- The part is the sliding lower half of an aircraft's main landing-gear leg. It carries the axle and moves 120 mm.
- Distances run down the leg from its pivot, with the leg extended.
- Two lined guide bushes of 70 mm bore lie at 295 to 335 mm and 420 to 460 mm, where the outer leg ends.
- A separate shock absorber pushes on the top at 293 mm, through an M12 stud 15 mm long.
- A bronze block, 40 mm along the leg and 20 mm wide, is fixed in the outer leg with its centre at 350 mm. It must end the stroke both ways and keep the wheel straight.
- The axle crosses at 710 mm. It has a 46 mm spigot, a flange that seats 35 mm from the leg's centre line, and a 16 mm cross pin for the brake's torque.
- The wheel's mid-plane is 180 mm to the side. A hard landing gives 23.5 kN upward and 6 kN of drag at the ground, 220 mm below the axle. A side landing, with the leg compressed by 45 mm, gives 14 kN upward and 10.6 kN towards the wheel's side, also at the ground.
- Runway dirt and rain. 48 a year.

Bending rules here. The offset wheel gives 23.5 kN × 0.18 m = 4.2 kN·m, and the drag gives 6 kN × 0.47 m = 2.8 kN·m at the lower guide. The side landing gives 14 kN × 0.18 m + 10.6 kN × 0.445 m = 7.2 kN·m at that guide's middle, the same way as the offset wheel. The drag also twists the leg by 6 kN × 0.18 m = 1.1 kN·m, which the block takes on the slot's sides at up to 75 MPa.

I turn the piston from solid bar of steel 34CrNiMo6, hardened and tempered to 1250 MPa tensile strength and at least 1050 MPa yield. It is hard chromed against wear, and ground to 69.95 mm in diameter for the guides. It is baked at about 200 °C within hours of the plating, or hydrogen can crack it. Chrome hardly reaches into the slot and the bores, so these and the axle's flat are greased against rust, and the rest of the head is painted.

A slot 20.1 mm wide and 160.1 mm long takes the bronze block. It allows 120 mm of travel, and its ends are the stops. It runs across the axle's direction, so the larger moment meets the stiffer way of the section. As one section it would see about 205 MPa with both moments of the hard landing together.

But the slot parts the bar between the guides, whose middles are 125 mm apart, and each half also bends by itself under half of the shear there. In the hard landing that is 17 kN, which puts 1.2 kN·m on a half at the slot's lower end with the leg compressed by 45 mm. The pull and push in the halves can't change along the slot, so they follow its mean moment, 0.42 of that at the guide. With the drag this makes about 410 MPa, and the twist adds to it. In the side landing it is 29 kN and 2.1 kN·m, which gives 575 MPa from the half's own bending and 95 MPa from the mean moment, together 670 MPa. 7075-T6 bar of this size yields at about 450 MPa, so it would be too weak. The steel's 1050 MPa are over 1.5 times the stress of the side landing, and in the hard landing they leave 640 MPa for the twist. The price is weight: the piston has 12 kg instead of 4.3 kg.

The lower end grows to 80 mm, which leaves 17 mm beside the axle's 46 mm bore at the leg's centre line. A milled flat seats the flange at 35 mm. It is 39 mm wide, so the bore opens at its sides, and the flange bears above and below the bore. A reamed 16 mm cross hole takes the pin. Fully compressed, this head still stands 60 mm below the outer leg. Extended, the slot's last 30 mm stand open below the outer leg and let runway dirt and rain into the guides. A gaiter has no room, as the 220 mm brake disc turns 4 mm beside the piston and reaches up to 600 mm. So I ask the outer leg's designer for a thin skirt on its end, lined with felt. It reaches down to 500 mm over both mouths of the slot, which leaves 20 mm to the piston's head at full stroke. Towards the wheel it is cut away from 30 mm beside the centre line, as the disc turns at 39 mm there and rises to 480 mm at full stroke. The top is tapped M12.

The model, in FreeCAD:

```python
"""Main piston, drawn upside down: Z runs down the leg from its pivot, X towards the wheel."""

import FreeCAD as App
import Part
from FreeCAD import Vector

RUNWAY = 900
MAIN_PIVOT = (1250, 30)
MAIN_TYRE = (440, 160, 152)
MAIN_LEG = RUNWAY + MAIN_PIVOT[1] - MAIN_TYRE[0] / 2
LEG_PIN = 16
PISTON, PISTON_TOP, PISTON_HEAD, STROKE, STOP_PIN_AT = 70, 293, 80, 120, 350
SLIDER = (40, 20, 66)  # along the leg, wide, along the stop pin
AXLE_SPIGOT = 46
AXLE_PIN = LEG_PIN
SHOCK_STUD = (12, 15)


def bored(blank, holes):
    """holes: (mouth, direction, diameter, depth)."""
    for mouth, way, d, depth in holes:
        blank = blank.cut(Part.makeCylinder(d / 2, depth, Vector(*mouth), Vector(*way)))
    return blank


UP = (0, 0, 1)


def turned(start, outside, chamfer=0.5):
    """A piece turned about Z, with its edges broken. From start, outside is a shank and a wider head (diameter, up to z)."""
    (shank, shoulder), (head, end) = outside
    r0, r1, c = shank / 2, head / 2, chamfer
    points = [
        (0, start),
        (r0 - c, start),
        (r0, start + c),
        (r0, shoulder),
        (r1 - c, shoulder),
        (r1, shoulder + c),
        (r1, end - c),
        (r1 - c, end),
        (0, end),
        (0, start),
    ]
    profile = Part.Face(Part.makePolygon([Vector(r, 0, z) for r, z in points]))
    return profile.revolve(Vector(0, 0, 0), Vector(0, 0, 1), 360)


MAIN_PISTON = turned(PISTON_TOP, [(PISTON - 0.05, MAIN_LEG - 70), (PISTON_HEAD, MAIN_LEG + 40)])  # hardened steel 34CrNiMo6; the guides' diameter is ground over the hard chrome
AXLE_FLAT = PISTON / 2


def piston_holes():
    return [((0, 0, PISTON_TOP), UP, SHOCK_STUD[0], SHOCK_STUD[1] + 4)]


def piston(blank):
    """The slider on the stop pin runs in its slot, ends the stroke and keeps it from turning."""
    r = (SLIDER[1] + 0.1) / 2
    middle = STOP_PIN_AT + STROKE / 2
    half = (STROKE + SLIDER[0] + 0.1) / 2 - r  # from the middle to the centre of each round end
    low, high, y = middle - half, middle + half, -PISTON
    slot = Part.Wire([
        Part.LineSegment(Vector(r, y, low), Vector(r, y, high)).toShape(),
        Part.Arc(Vector(r, y, high), Vector(0, y, high + r), Vector(-r, y, high)).toShape(),
        Part.LineSegment(Vector(-r, y, high), Vector(-r, y, low)).toShape(),
        Part.Arc(Vector(-r, y, low), Vector(0, y, low - r), Vector(r, y, low)).toShape(),
    ])
    part = blank.cut(Part.Face(slot).extrude(Vector(0, 2 * PISTON, 0)))
    return bored(part, piston_holes())


def axle_pin_holes():
    """The pin takes the brake's torque."""
    return [((0, -PISTON_HEAD / 2 - 1, MAIN_LEG), (0, 1, 0), AXLE_PIN, PISTON_HEAD + 2)]


part = piston(MAIN_PISTON)
part = part.cut(Part.makeBox(20, PISTON_HEAD, 2 * PISTON_HEAD, Vector(AXLE_FLAT, -PISTON_HEAD / 2, MAIN_LEG - PISTON_HEAD)))
part = part.cut(Part.makeCylinder(AXLE_SPIGOT / 2, 2 * PISTON_HEAD, Vector(-PISTON_HEAD, 0, MAIN_LEG), Vector(1, 0, 0)))

result = bored(part, axle_pin_holes())
Part.show(result)
```
